Behind the housing of a sprung locating pin, a cap must hold the spring's rear end and stop the pin's sleeve at full stroke. From the housing's rear face and the bore axis, the 24.96 mm sleeve enters 17 mm and must stop there on its end ring, 22.5 to 23.96 mm in diameter; the spring, 20.5 mm outside and slender enough to buckle, ends at 54 mm; two M5 screws with 8.8 mm washers stand 20 mm either side of the axis. The cap takes 111 N from the spring and 500 N at the stop, must close the rear of two switch slots whose floors lie 17.9 mm from the axis at 45 degrees, and may be 80 mm long and 38 mm wide at the housing; the shop is dusty, weight counts on the robot, and 1,500 are made a year.

A light, deep, round cup is wanted, so it is turned from 6061-T6 bar in two chuckings. The flange is then milled and the cap anodised.

The mouth is bored 26 mm for 17 mm, which clears the sleeve by 0.5 mm a side. There it steps down to 21.5 mm, and that shoulder is the stop: 500 N on a 53 mm² ring is 9 MPa. The narrower bore guides the spring with 0.5 mm a side, down to a 3 mm floor, and a 0.5 mm lead lets the coils slide past its edge.

The outside is 30 mm, so the thinnest wall is 2 mm. The washers' inner edges lie 15.6 mm from the axis and just clear the 0.4 mm root radius.

The flange is an eight-sided lozenge, 50 x 37 x 5 mm. It reaches 1 mm past the slot floors, so a switch cannot slide out at the rear. With 306 N on each screw, its ears bend at about 15 MPa.

The model, in CadQuery:

```python
"""Rear cap."""

import cadquery as cq

STROKE = 50
EDGE = 0.3  # edge break
BODY_L = 79
SCREW_HOLE = 5.5
CAP_SCREW_X = (-20, 20)
CAP_D, CAP_H = 30, 57
FLANGE_D, FLANGE_W, FLANGE_T = 50, 37, 5
FLANGE_SIDE, FLANGE_END = 15, 6.6  # lengths of the lozenge's sides and ends
CAP_ROOT_R = 0.4  # left by the turning tool
CAP_FLOOR, CAP_BORE_D = 3, 26
PILOT_H = 3
SLEEVE_L = 43
POCKET_D, POCKET_LEAD = 21.5, 0.5  # in sleeve and cap alike; the lead lets the coils slide past
CAP_STOP = PILOT_H + SLEEVE_L + STROKE - BODY_L  # the shoulder in the cap that ends the stroke


def lozenge(length, width, side, end):
    """Corners of the flange's eight-sided outline, anticlockwise."""
    half = [(length / 2, -end / 2), (length / 2, end / 2), (side / 2, width / 2), (-side / 2, width / 2)]
    return half + [(-x, -y) for x, y in half]


FLANGE_OUTLINE = lozenge(FLANGE_D, FLANGE_W, FLANGE_SIDE, FLANGE_END)


def circles(piece, d):
    """The round edges of one diameter."""
    return piece.edges("%CIRCLE").filter(lambda e: abs(2 * e.radius() - d) < 0.001)


cap = (
    cq.Workplane("XY")
    .polyline(FLANGE_OUTLINE)
    .close()
    .extrude(FLANGE_T)
    # the ears end on the turned diameter
    .intersect(cq.Workplane("XY").circle(FLANGE_D / 2).extrude(FLANGE_T))
    .union(cq.Workplane("XY").circle(CAP_D / 2).extrude(CAP_H))
)
cap = circles(cap, CAP_D).edges("<Z").fillet(CAP_ROOT_R)
cap = cap.faces(">Z").edges().chamfer(EDGE)

cap = cap.cut(cq.Workplane("XY").circle(POCKET_D / 2).extrude(CAP_H - CAP_FLOOR))
cap = cap.cut(cq.Workplane("XY").circle(CAP_BORE_D / 2).extrude(CAP_STOP))
cap = circles(cap, POCKET_D).edges("<Z").chamfer(POCKET_LEAD)

cap = cap.cut(
    cq.Workplane("XY")
    .pushPoints([(x, 0) for x in CAP_SCREW_X])
    .circle(SCREW_HOLE / 2)
    .extrude(FLANGE_T)
)

result = cap
```
